An air cylinder swings on a cross pin held in a machine's clevis bracket. Design that pin, measuring from the middle of its length.

- The cylinder's lug is 19.05 mm wide, centred, with a 12.7 mm reamed and greased hole chamfered 0.5 mm at each side.
- An ear 12.7 mm thick stands on each side, also with a 12.7 mm hole. The clevis has up to 1 mm of side play in all, so the ears measure up to 45.5 mm across.
- The pin must go in and out by hand from one side, and must not work out in use.
- The steady load is 3.5 kN, across the pin. Rare end-stop blows are estimated at 9 kN.
- The lug swings 40° each way, up to 20 double strokes a minute.
- Quantity: 1,000 a year.

The holes fix the diameter at just under 12.7 mm. The pin is 12.65 mm, which lets it slide in and leaves room for grease.

With the lug pushing between two ears, bending is 1,743 N × 11.9 mm / 199 mm³ = 104 MPa. The estimated 9 kN blow brings that to about 270 MPa, still to be tested. C45 suits this, because it can be induction hardened where the lug rubs and then ground.

A headed pin would need a larger bar and would fit from one side only. A plain pin with a retaining ring at each end turns from near-size bar. The ring grooves are 1 mm wide and 45.7 mm apart, just outside the widest bracket. The pin is 50.8 mm long, which leaves 1.5 mm beyond each groove to back the ring. Both ends have a 0.4 mm chamfer.

CAD program (build123d, mm):

```python
"""Pivot pin."""

from build123d import *

IN = 25.4
EDGE = 0.4  # edge break
PIN_D = 0.5 * IN
LUG_W = 0.75 * IN
EAR_W, BRACKET_PLAY = 0.5 * IN, 0.05 * IN
PIN_SHAFT_D, PIN_L, PIN_GRIP = PIN_D - 0.05, 2 * IN, LUG_W + 2 * EAR_W + BRACKET_PLAY
CLIP_GROOVE_D, CLIP_GROOVE_L = 0.468 * IN, 1  # for a 1/2 in external retaining ring


def half_section(*points):
    """A closed outline of (radius, z) points, to be revolved about z."""
    with BuildSketch(Plane.XZ) as outline:
        Polygon(*points, align=None)
    return outline.sketch


def ring_section(inner_d, outer_d, z, length):
    return half_section((inner_d / 2, z), (outer_d / 2, z), (outer_d / 2, z + length), (inner_d / 2, z + length))


with BuildPart() as pin:
    Cylinder(PIN_SHAFT_D / 2, PIN_L)
    chamfer(pin.edges().filter_by(GeomType.CIRCLE), EDGE)
    for z in (PIN_GRIP / 2, -PIN_GRIP / 2 - CLIP_GROOVE_L):
        revolve(ring_section(CLIP_GROOVE_D, PIN_SHAFT_D, z, CLIP_GROOVE_L), Axis.Z, mode=Mode.SUBTRACT)

result = pin.part
```
